- The coloured centre of a toy car's wheel. It also clamps the wheel to its axle, and hides the screw bosses inside the wheel.
- Datum: wheel axis and middle plane; z outward.
- Clamps onto a flat 6.4 mm round face at z -2.9. Behind it the axle's end lies at z -5.1 and takes one 2 x 8 tapping screw, head 3.8 mm; at least 4 mm of thread is wanted.
- Stands in a round cup, radius 11.55 at z -2.9 and 11.7 at z 9.3.
- Three screw bosses in the cup, at radius 8.3, reach z 2.4.
- The wheel's outer face is at z 12.5.
- A parent must be able to undo the screw with a small cross-head driver.
- It carries no drive, only the clamp force and knocks. 800,000 a year.

The clamp force should run straight from the screw's head to the axle, so the hub is built round a tube. Its foot, 6.8 mm across, covers the 6.4 mm face. The head sits inside on a 1.4 mm floor, at z -1.5. The screw then reaches z -9.5 and has 4.4 mm in the axle. The bore, nearly 5 mm at its mouth, lets a driver in.

A disc 1 mm thick joins tube and rim at z 3.2. It passes 0.8 mm over the screw bosses and hides them. The rim, at radius 11.6, centres the hub in the cup.

Five forked spokes stand on the disc, dished toward the tube. The rim ends at z 9.3, 3.2 mm behind the wheel's face, so the wheel takes side knocks first.

ABS is moulded in colour and needs no paint. Everything draws along the axis, and the gate on the rim vanishes inside the wheel.

The part in build123d (millimetres):

```python
"""Hub."""

import math
from functools import cache
from build123d import *

DRAFT = 0.6
HUB_R, HUB_FACE, HUB_FLOOR, HUB_TUBE_R, HUB_TUBE_FACE, SPOKES = 11.6, 9.3, 3.2, 3.5, 7.3, 5
SPOKE = [(2.9, -0.85), (6.35, -0.85), (10.5, -4), (10.8, -2.95), (7.2, -0.2)]  # one side of a forked spoke
WEB_Z, WEB = -4, 1.1  # their sum is the height of the face that the hub's foot stands on
HUB_SEAT = WEB_Z + WEB + 1.4  # under the axle screw's head


def lean(height, draft=DRAFT):
    return abs(height) * math.tan(math.radians(draft))


def between(low, high):
    """The solid with flat faces between two polygons."""
    sides = [[a, b, d, c] for a, b, c, d in zip(low, low[1:] + low[:1], high, high[1:] + high[:1])]
    return Solid(Shell([Face(Wire.make_polygon(corners)) for corners in (low, high, *sides)])).fix()


def slab(outline, z0, z1, draft=DRAFT):
    """A prism with this outline at z0, that widens toward z1 by the draft."""
    points = [Vector(*p) for p in outline]
    turn = math.copysign(1, sum(a.cross(b).Z for a, b in zip(points, points[1:] + points[:1])))
    normals = [(b - a).cross(Vector(0, 0, turn)).normalized() for a, b in zip(points, points[1:] + points[:1])]
    mitres = [(m + n) / (1 + m.dot(n)) for m, n in zip(normals[-1:] + normals, normals)]
    return between([p + (0, 0, z0) for p in points], [p + m * lean(z1 - z0, draft) + (0, 0, z1) for p, m in zip(points, mitres)])


def turned(*profile):
    """A solid of revolution about z from points (radius, z)."""
    return Solid.revolve(Face(Wire.make_polygon([(r, 0, z) for r, z in profile])), 360, Axis.Z)


@cache
def make_hub():
    foot, floor, ring, tube = WEB_Z + WEB, HUB_FLOOR + 1, HUB_R - 1, HUB_TUBE_R - 1.05
    spoke = slab(SPOKE + [(x, -y) for x, y in SPOKE[::-1]], HUB_FACE, HUB_FLOOR + 0.5)
    with BuildPart() as hub:
        with BuildSketch(Plane.XZ):
            Polygon((1.1, foot), (HUB_TUBE_R - 0.1, foot), (HUB_TUBE_R, HUB_FLOOR), (HUB_R - 0.1, HUB_FLOOR), (HUB_R, HUB_FACE), (ring, HUB_FACE), (ring - 0.1, floor),
                    (HUB_TUBE_R + 0.1, floor), (HUB_TUBE_R, HUB_FACE), (tube + 0.05, HUB_FACE), (tube - 0.15, HUB_SEAT), (1.1, HUB_SEAT), align=None)
        revolve(axis=Axis.Z)
        with PolarLocations(0, SPOKES):
            add(spoke)
        add(turned((0, HUB_TUBE_FACE), (HUB_TUBE_R + 0.3, HUB_TUBE_FACE), (ring + 0.2, HUB_FACE), (ring + 0.2, 10), (0, 10)), mode=Mode.SUBTRACT)  # dished
    return hub.part


result = make_hub()
```
